This card is the former of a 62 W heater; eight of them, in series on 220 V, warm a vacuum drying oven from outside. That means 16,000 cards a year.

It is wound with 3.36 m of nickel-chromium ribbon, 2 x 0.15 mm. The ribbon may reach 330 °C by estimate; it then grows and slackens, and its turns must not touch.

From the card's centre: four M4 studs pass through at 98 mm lengthwise and 24 mm across. The heater is clamped between insulating leaves 74 mm wide, and live ribbon must stay nearly 6 mm inside their edges. The clamp ends at 105 mm and the upper leaf at 111 mm. Beyond them, at each end, a terminal 12 mm wide is riveted on at 118 mm with a 3 mm rivet; its foot covers 112 to 125 mm. A pull on the lead must go into the card and not into the ribbon.

The former must insulate at some 330 °C and keep 26 turns apart, so it is die-cut from 1 mm mica sheet.

The ribbon lies in notches 1.5 mm deep in both long edges of a 65 mm wide field. That makes the wound width 62 mm, and leaves the turns almost 6 mm inside the covering leaves. One turn takes about 127 mm, so 26 use 3.3 m, and the rest leads to the terminals.

The notches are 3.2 mm wide at 6.5 mm pitch. The 2 mm ribbon enters them easily on its slant, yet the 3.3 mm of card left between two notches keeps slack turns apart at the edges.

The field is 210 mm long. At each end a tongue 30 mm wide carries on to 126 mm from the centre, past the clamp, with a 3.1 mm hole for the terminal's rivet. Four 6.5 mm holes leave room round the studs, and the outermost turn stays at least 9 mm from them.

The model, in build123d:

```python
"""Mica card. The notches in its edges keep the turns apart when the hot ribbon slackens."""

from build123d import *

RIGHT = (1, 0, 0)
BACK = (0, 1, 0)
UP = (0, 0, 1)
SIDES = (-1, 1)
OVER_FLANGE = {3: 5.3, 4: 6.5}
CARD_T = 1
CARD_L = 252
CARD_W = 62
CARD_TONGUE = 30
CREEPAGE = 6
TURNS = 26
TURN_PITCH = 6.5
NOTCH_W, NOTCH_DEEP = 3.2, 1.5
BRACE_L = 210
COVERED_L = BRACE_L + 2 * CREEPAGE
TAG_FOOT = (-6, 7)
RIVET_X = COVERED_L / 2 + 1 - TAG_FOOT[0]
RIVET_HOLE = 3.1
HEATER_STUDS = [(sx * 98, sy * 24) for sx in SIDES for sy in SIDES]


def at(point, way=UP, x_dir=None):
    """The place whose z axis points along way."""
    return Plane(point, x_dir or (BACK if way[0] else RIGHT), way).location


def drill(points, way, d, depth):
    with Locations(*[at(point, way) for point in points]):
        Cylinder(d / 2, depth, align=(Align.CENTER, Align.CENTER, Align.MIN), mode=Mode.SUBTRACT)


def mica(long, wide, t):
    """As long as the clamp, with a tongue toward each terminal."""
    with BuildPart() as leaf:
        with BuildSketch() as outline:
            Rectangle(BRACE_L, wide)
            Rectangle(long, CARD_TONGUE)
            fillet(outline.vertices(), 2)
        extrude(amount=t)
        drill([(x, y, 0) for x, y in HEATER_STUDS], UP, OVER_FLANGE[4], t)
    return leaf.part


leaf = mica(CARD_L, CARD_W + 2 * NOTCH_DEEP, CARD_T)
with BuildPart() as card:
    add(leaf)
    with BuildSketch():
        with Locations(*[(s * TURN_PITCH / 2, s * (CARD_W / 2 + NOTCH_DEEP)) for s in SIDES]), GridLocations(TURN_PITCH, 0, TURNS, 1):
            RectangleRounded(NOTCH_W, 2 * NOTCH_DEEP, 0.5)
    extrude(amount=CARD_T, mode=Mode.SUBTRACT)
    drill([(s * RIVET_X, 0, 0) for s in SIDES], UP, RIVET_HOLE, CARD_T)

result = card.part
```
